This plate closes the top of a quadcopter's arm clamp and is the floor of its electronics bay; 3,000 are needed a year. With x sideways and y aft from the craft's centre, four arms 15 mm wide lie under it at 46 degrees to x, each drawn up by M3 screws from below at (±13.7, ±28.4) and (±33.1, ±48.5), and each able to lever upward with 4.8 N m; four more M3 screws rise on a 30.5 mm square to carry the boards, and 5 mm posts with M3 ends stand on top at (±17.5, -80.5), (±10, -45) and (±10, 40). Two upright camera plates, 2 mm thick and centred at x ±13, need locating by tabs at y -77.5 to -72 and -67.5 to -61.5, and a transmitter 30 mm wide keeps everything aft of y 55 clear between x ±15. A camera 19 mm wide tilts between the camera plates about an axis at y -84.5, 10 mm above this plate, and its corners swing at 12.4 mm; two side panels pass the plate's waist with their inner faces at x ±19.2.

The plate has to hold twelve screws coming from below, and no one can reach a loose nut under the boards. Threads cut in thin laminate would strip, so I drill twelve 4.3 mm holes for knurled press nuts and let their flanges pull the plate down.

It is 3 mm phenolic laminate, routed and drilled: flat, non-conducting under the boards and cheap. A lobe as wide as the arm runs out over each root and ends 7 mm beyond the outer screw, which leaves 4.8 mm of material past the nut's hole. The tail stops at y 48.5, ahead of the transmitter. The waist stops at x ±19, 0.2 mm short of the side panels, so the four board screws' nuts have only 1.7 mm between hole and edge. Laminate can split there as the knurls go in: press nuts into a trial plate and inspect those four walls before the batch is cut.

A narrow nose carries the camera plates and two ears take the front posts. The notch between the ears is 20.4 mm wide and leaves the camera 0.7 mm on each side. The tab slots have 0.3 mm of play. A router leaves round corners, so each slot corner gets a 1.5 mm drilled relief and the square tabs can enter fully. The foremost inner relief on each side comes within 1.05 mm of the notch, the thinnest wall in the plate: push the camera plates into the trial plate too, and inspect those two walls for cracks. The posts' screws pass through 3.2 mm holes. Four 2.2 mm holes on a 20 mm square about y -49 and a 3.2 mm hole at (0, -66) are spare; nothing in this craft uses them.

The model, in CadQuery:

```python
"""Middle plate."""

import math
import cadquery as cq

MOTOR_X, MOTOR_Y = 149.5, 169
MIDDLE_T = 3
M3_CLEAR = 3.2
M2_CLEAR = 2.2
NOSE_POST = (17.5, -80.5)
FRONT_POST = (10, -45)
REAR_POST = (10, 40)
STACK = 30.5  # standard flight stack square
PRESS_NUT_D = 4.3
ARM_ANGLE, ARM_W = 46, 15
ARM_SCREWS = (167.5, 195.5)  # from the motor axis
WAIST_X = 19
LOBE_END = 160.5  # from the motor axis
EARS = [(21.5, -84.5, 3.8), (21.5, -77, 3), (18, -74.5, 3)]
MIDDLE_NOSE = [(10.2, -73, 3), (10.2, -84.5, 1)]
MIDDLE_HOLE, NOSE_SQUARE, NOSE_SQUARE_Y = (0, -66), 20, -49
PIVOT_Y = -84.5
CHEEK_X, CHEEK_T = 12, 2
CHEEK_TABS, TAB_PLAY, TAB_RELIEF_D = [(7, 12.5), (17, 23)], 0.3, 1.5


def outline(corners):
    """A closed wire of straight sides and rounded corners."""
    wire = cq.Workplane("XY")
    for i, (x, y, r) in enumerate(corners):
        corner = cq.Vector(x, y)
        back = (cq.Vector(*corners[i - 1][:2]) - corner).normalized()
        ahead = (cq.Vector(*corners[(i + 1) % len(corners)][:2]) - corner).normalized()
        half_angle = back.getAngle(ahead) / 2
        start = corner + back * (r / math.tan(half_angle))
        end = corner + ahead * (r / math.tan(half_angle))
        middle = corner + (back + ahead).normalized() * (r / math.sin(half_angle) - r)
        wire = wire.lineTo(start.x, start.y) if i else wire.moveTo(start.x, start.y)
        wire = wire.threePointArc((middle.x, middle.y), (end.x, end.y))
    return wire.close()


def both_sides(half):
    return half + [(-c[0], *c[1:]) for c in reversed(half) if c[0]]


def pair(*points):
    return [(side * x, y) for x, y in points for side in (1, -1)]


def square(pitch, y=0):
    return pair((pitch / 2, y - pitch / 2), (pitch / 2, y + pitch / 2))


def along_arm(back, across=0, end=1):
    """The point of a left arm that lies so far back from the motor axis, and so far toward the craft's centre line."""
    c, s = math.cos(math.radians(ARM_ANGLE)), math.sin(math.radians(ARM_ANGLE))
    return MOTOR_X - back * c - across * s, end * (MOTOR_Y - back * s + across * c)


def arm_edge(x, across, end=1):
    """Where an edge of a left arm reaches x."""
    x0, y0 = along_arm(0, across)
    return x, end * (y0 + (x - x0) * math.tan(math.radians(ARM_ANGLE)))


def lobes(front_root, rear_root):
    """The plate's left edge, where x is positive, over both arm roots."""
    half = ARM_W / 2
    rear = [(*arm_edge(WAIST_X, -half), 25), (*along_arm(LOBE_END, -half), 6), (*along_arm(LOBE_END, half), 6)]
    front = [(x, -y, r) for x, y, r in reversed(rear)]
    return [(*arm_edge(front_root, half, -1), 2)] + front + rear + [(*arm_edge(rear_root, half), 2)]


ARM_HOLES = pair(*[along_arm(back, 0, end) for end in (-1, 1) for back in ARM_SCREWS])
PRESS_NUTS = ARM_HOLES + square(STACK)
TAB_RELIEFS = pair(*[(CHEEK_X + CHEEK_T / 2 + side * CHEEK_T / 2, PIVOT_Y + y + way * 0.4) for tab in CHEEK_TABS for y, way in zip(tab, (1, -1)) for side in (1, -1)])


plate = outline(both_sides(MIDDLE_NOSE + EARS + lobes(EARS[-1][0], 19) + [(14, 48.5, 3)])).extrude(MIDDLE_T)

for start, end in CHEEK_TABS:
    plate = (
        plate.pushPoints(pair((CHEEK_X + CHEEK_T / 2, PIVOT_Y + (start + end) / 2)))
        .rect(CHEEK_T + TAB_PLAY, end - start + TAB_PLAY)
        .cutThruAll()
    )

for points, diameter in [
    (TAB_RELIEFS, TAB_RELIEF_D),
    (pair(NOSE_POST, FRONT_POST, REAR_POST) + [MIDDLE_HOLE], M3_CLEAR),
    (PRESS_NUTS, PRESS_NUT_D),
    (square(NOSE_SQUARE, NOSE_SQUARE_Y), M2_CLEAR),
]:
    plate = plate.pushPoints(points).circle(diameter / 2).cutThruAll()

result = plate
```
